- The job: one of the two equal side discs of a bearing wheel that runs inside a small robot's plastic track.
- 2,000 a year.
- Datum: the wheel's axis.
- Hub: an 11 mm pilot, 2 mm long, enters the disc from its inner side and must not stand proud.
- The second disc is 17 mm away. Three hexagon standoffs, 5 mm across flats and tapped M3, join the two at 9.5 mm radius, 120 degrees apart. Screw heads are 5.5 mm across.
- The track's running surface lies 23.5 mm from the axis. Its guide horns pass between the discs and reach in to a radius of 18.6 mm.
- Load: up to 87 N radially on the rim from the track's pull, and 21 N sideways at the rim when the robot skids round. Either disc may take it all.
- Dry soil and grit; low weight counts.

With 2,000 a year and a flat shape, this is a laser job: 2 mm aluminium 5052-H32, tumbled so that the edges don't cut the track, then anodised. The thickness matches the hub's pilot, which ends flush.

The track fixes the diameter at 47 mm. The bore is 11.2 mm, so the pilot centres the disc with 0.1 mm of play all round. Three 3.4 mm holes take the standoffs' screws and leave 2.2 mm of metal to the bore.

Three curved windows between 12.5 and 18.5 mm radius save about 1.9 g a disc, a fifth of its weight. They leave a 5 mm rim and three spokes about 11 mm wide at their narrowest, in line with the screws. Sideways, 21 N x 11.4 mm on an 11.1 x 2 mm spoke is 32 MPa. The 87 N bends the rim over a window with about the same, and both are far below the 193 MPa yield.

The model, in build123d:

```python
"""Wheel disc."""

import math
from build123d import *

SHEET = 2
M3_CLEAR = 3.4
WHEEL_D = 47
WHEEL_WINDOW = (12.5, 18.5, 72, 1.5)  # inner radius, outer radius, angle, corner
SPACER_CIRCLE = 9.5
HUB_PILOT = 11
BASE = (Align.CENTER, Align.CENTER, Align.MIN)


def window(inner, outer, angle, corner):
    """A curved window about the +x axis."""
    with BuildSketch() as sketch:
        Circle(outer)
        Circle(inner, mode=Mode.SUBTRACT)
        side = 2 * outer * math.tan(math.radians(angle / 2))
        Polygon((0, 0), (2 * outer, -side), (2 * outer, side), align=None, mode=Mode.INTERSECT)
        fillet(sketch.vertices(), corner)
    return sketch.sketch


def spoked(diameter, window_sizes, hole):
    """A disc with three windows and, between them, three holes for the spacers' screws."""
    opening = window(*window_sizes)
    with BuildSketch() as sketch:
        Circle(diameter / 2)
        with PolarLocations(0, 3, 30):
            add(opening, mode=Mode.SUBTRACT)
        with PolarLocations(SPACER_CIRCLE, 3, 90):
            Circle(hole / 2, mode=Mode.SUBTRACT)
    return sketch.sketch


face = spoked(WHEEL_D, WHEEL_WINDOW, M3_CLEAR)
with BuildPart() as disc:
    extrude(face, SHEET, dir=(0, 0, 1))
    Cylinder(HUB_PILOT / 2 + 0.1, SHEET, align=BASE, mode=Mode.SUBTRACT)

result = disc.part
```
